Preload in a robot's shoulder comes from a wave washer that is wider than the bearing ring it should press on. A ring between the two must bring the force to the right place.

- Shaft: 14.98 mm in diameter; the ring has to slide on it.
- Bearing: bore 15 mm. Its inner ring is 17.9 mm outside and turns with the shaft. Its outer ring stands still, begins at 21.1 mm and has its face level with the inner one's.
- Wave washer: 15.2 mm bore, 22 mm outside, 0.9 mm high when it presses with 35 N.
- From the bearing's face to the wheel behind the washer: 2.9 mm.
- Clean room; no dust from rubbing.
- Number needed: 200 a year.

The washer reaches out to 22 mm, over the bearing's standing outer ring. Pressed straight on, it would rub there. The ring is therefore stepped. A nose of 17.8 mm diameter touches only the turning inner ring, and a flange of 22 mm carries the washer over its full width.

The total height follows from the gap: 2.9 - 0.9 = 2.0 mm. Of this the nose takes 0.8 mm, which is the clearance over the outer ring. The flange keeps 1.2 mm, stiff enough to spread 35 N from the washer's waves.

A bore of 15.1 mm leaves 0.06 mm all round, so the washer can move the ring along the shaft. All edges are broken by 0.1 mm at most, since the nose is only 1.35 mm wide. It is turned from stainless 303, which doesn't rust in bare contact with shaft and bearing.

CAD program (CadQuery, mm):

```python
"""Shoulder pressure ring."""

import cadquery as cq

LARGE_WAVE = (15.2, 22, 0.25, 0.9)
LARGE_RING = ([(17.8, 0.8), (LARGE_WAVE[1], 1.2)], [(15.1, 2)])
RING_EDGE = 0.1

outside, bore = LARGE_RING
(shoulder_d, shoulder_h), (flange_d, flange_h) = outside
bore_d = bore[0][0]

flange = (
    cq.Workplane("XY", origin=(0, 0, shoulder_h))
    .circle(flange_d / 2)
    .extrude(flange_h)
    .edges("%CIRCLE")
    .chamfer(RING_EDGE)
)

ring = (
    cq.Workplane("XY")
    .circle(shoulder_d / 2)
    .extrude(shoulder_h)
    .faces("<Z")
    .edges()
    .chamfer(RING_EDGE)
    .union(flange)
    .faces(">Z")
    .workplane(origin=(0, 0, 0))
    .hole(bore_d)
)

# lead-in at both ends of the bore
ring = ring.edges("%CIRCLE").edges(cq.selectors.RadiusNthSelector(0)).chamfer(RING_EDGE)

result = ring
```
